- Turns a toy motor's rotation into two opposed strokes that make the toy walk.
- Datum: middle between the two frame plates, along the shaft.
- Plates: inner faces at ±8.5, 0.5 thick, holes 4.0.
- Driven by a 60-tooth wheel, module 0.4, 20°, profile shift −0.4, on an axis 14.4 away, at −0.7 to 0.1. It must turn five times as fast.
- Carries a gear wheel, 0.5 thick, bore 4.8, at −2.9 to −2.4, slid on from the negative end.
- Walking strips, 0.5 thick with 2.0 holes, hang at +15 and −15. Each needs a circle of 1 radius, half a turn apart.
- A star wheel of 5.3 radius turns 8 away, at −5.0 to −4.1.
- The shaft is threaded lengthwise through the plates.
- Clips: DIN 6799 - 3.2 on the shaft, 0.6 thick, and DIN 6799 - 1.5 on the crank pins, 0.4 thick.
- 9 N mm, 150 rpm, oiled. 2,000 a year.

Both ends have to pass through 4 mm holes, cranks included, so this is one straight shaft of 3.95 mm with no webs. The 1.9 mm crank pins are turned off centre on its ends. At 1 mm throw they reach 1.95 mm from the axis, just inside the shaft's own 1.975 mm. If a strip jams, 9 N bends a pin with only about 5 MPa.

A fifth of 60 teeth is 12 leaves, cut on the shaft. A profile shift of +0.4 avoids undercut and keeps the 14.4 mm distance. The leaves' ends are turned down to 4.85 mm, bite into the gear wheel's bore and are riveted over it. That is why I choose C10C, a soft steel that spreads without cracking.

A 4.7 mm collar bears on the frame, yet passes the wheel's 4.8 mm bore. A closed ring punch that clears this collar would miss the rivet ends, which are 4.75 mm across before riveting. So the punch must be split, and close round the shaft between collar and wheel. A clip groove outside the frame holds the shaft endways, and one on each pin keeps its strip.

CAD program (CadQuery, mm):

```python
"""Crankshaft. Shaft, pinion and two opposed pins in one. The frame runs between its collar and a clip, each strip between its end face and a clip."""

from math import acos, cos, degrees, pi, radians, sin, tan
import cadquery as cq

STEEL = 0.5
FRAME_GAP = 17
END_SHAKE = 0.15  # on each side of the plate at the negative end
FRAME_SHOULDER = FRAME_GAP / 2 - END_SHAKE
LEAD_IN = 0.3
MODULE, SHIFT, BACKLASH, PRESSURE_ANGLE = 0.4, 0.4, 0.06, 20
CRANK_TEETH = 12
SHAFT_D = 3.95
PINION_L, PINION_OVERHANG = 3, 0.5  # the pinion is cut on the shaft, and overhangs the driving wheel
SECOND_HOLE_D = 4.8
STUB_BITE = 0.05
RIVET_H, RIVET_FLARE = 0.3, 0.6
GROOVE_D = 3.2
GROOVE_W = 0.65
WASHER_T = 1
MAIN_WHEEL_T, WHEEL_PLAY = 0.8, 0.05
PAWL_T = 0.2
SPRING_W = 6.5
SPRING_PLAY = 0.25
CORE_FROM = FRAME_SHOULDER - SPRING_W - 2 * SPRING_PLAY
PAWL_Z = CORE_FROM - PAWL_T
WASHER_Z = PAWL_Z - WASHER_T
MAIN_WHEEL_Z = WASHER_Z - WHEEL_PLAY - MAIN_WHEEL_T
CRANK_PINION_Z = MAIN_WHEEL_Z + MAIN_WHEEL_T + PINION_OVERHANG - PINION_L
THROW = 1
CRANK_PIN_D = 1.9
CRANK_END = 16.8
CRANK_COLLAR_D, CRANK_COLLAR_L = 4.7, 0.8
STRIP_X = 15
STRIP_PLAY = 0.1
PIN_GROOVE_D = 1.5
PIN_GROOVE_W = 0.45


def radial(radius, angle):
    return (radius * cos(radians(angle)), radius * sin(radians(angle)))


def clip_groove(d, width, origin):
    """What a clip's groove takes out of a shaft, from the origin upward."""
    return cq.Workplane("XY", origin=origin).circle(d).circle(d / 2).extrude(width)


def gear(teeth, shift, z, length):
    """An involute spur gear with a tooth on +x, from z upward."""
    pitch_r, alpha = MODULE * teeth / 2, radians(PRESSURE_ANGLE)
    base_r, tip_r, root_r = pitch_r * cos(alpha), pitch_r + MODULE * (1 + shift), pitch_r + MODULE * (shift - 1.25)
    thickness = MODULE * (pi / 2 + 2 * shift * tan(alpha)) - BACKLASH

    def half_angle(radius):
        roll = acos(min(base_r / radius, 1))
        return degrees(thickness / (2 * pitch_r) + tan(alpha) - alpha - tan(roll) + roll)

    mid_r, step = (base_r + tip_r) / 2, 360 / teeth
    base_a, mid_a, tip_a = half_angle(base_r), half_angle(mid_r), half_angle(tip_r)
    profile = cq.Workplane("XY", origin=(0, 0, z)).moveTo(*radial(root_r, -base_a))
    for k in range(teeth):
        a = k * step
        profile = (
            profile.lineTo(*radial(base_r, a - base_a))
            .threePointArc(radial(mid_r, a - mid_a), radial(tip_r, a - tip_a))
            .threePointArc(radial(tip_r, a), radial(tip_r, a + tip_a))
            .threePointArc(radial(mid_r, a + mid_a), radial(base_r, a + base_a))
            .lineTo(*radial(root_r, a + base_a))
            .threePointArc(radial(root_r, a + step / 2), radial(root_r, a + step - base_a))
        )
    return profile.close().extrude(length)


def leaves(teeth, z, hole, wheel):
    """A pinion's leaves from z upward; under them the stubs that carry a wheel, and their riveted ends."""
    low = z - wheel - RIVET_H
    stubs = (
        cq.Workplane("XY", origin=(0, 0, low))
        .circle((hole + RIVET_FLARE) / 2)
        .extrude(RIVET_H)
        .union(cq.Workplane("XY", origin=(0, 0, z - wheel)).circle((hole + STUB_BITE) / 2).extrude(wheel))
        .intersect(gear(teeth, SHIFT, low, z - low))
    )
    return stubs.union(gear(teeth, SHIFT, z, PINION_L))


CRANK_SHOULDER = STRIP_X - STEEL / 2 - STRIP_PLAY
PIN_GROOVE_Z = STRIP_X + STEEL / 2 + STRIP_PLAY
CRANK_GROOVE_Z = -FRAME_GAP / 2 - STEEL - END_SHAKE - GROOVE_W

collar = cq.Workplane("XY", origin=(0, 0, -FRAME_SHOULDER)).circle(CRANK_COLLAR_D / 2).extrude(CRANK_COLLAR_L)

pin = (
    cq.Workplane("XY", origin=(THROW, 0, CRANK_SHOULDER))
    .circle(CRANK_PIN_D / 2)
    .extrude(CRANK_END - CRANK_SHOULDER)
    .faces(">Z")
    .edges()
    .chamfer(LEAD_IN)
    .cut(clip_groove(PIN_GROOVE_D, PIN_GROOVE_W, (THROW, 0, PIN_GROOVE_Z)))
)

shaft = (
    cq.Workplane("XY")
    .circle(SHAFT_D / 2)
    .extrude(CRANK_SHOULDER, both=True)
    .union(collar)
    .union(leaves(CRANK_TEETH, CRANK_PINION_Z, SECOND_HOLE_D, STEEL))
    .cut(clip_groove(GROOVE_D, GROOVE_W, (0, 0, CRANK_GROOVE_Z)))
    .union(pin)
    .union(pin.rotate((0, 0, 0), (0, 1, 0), 180))
)

result = shaft
```
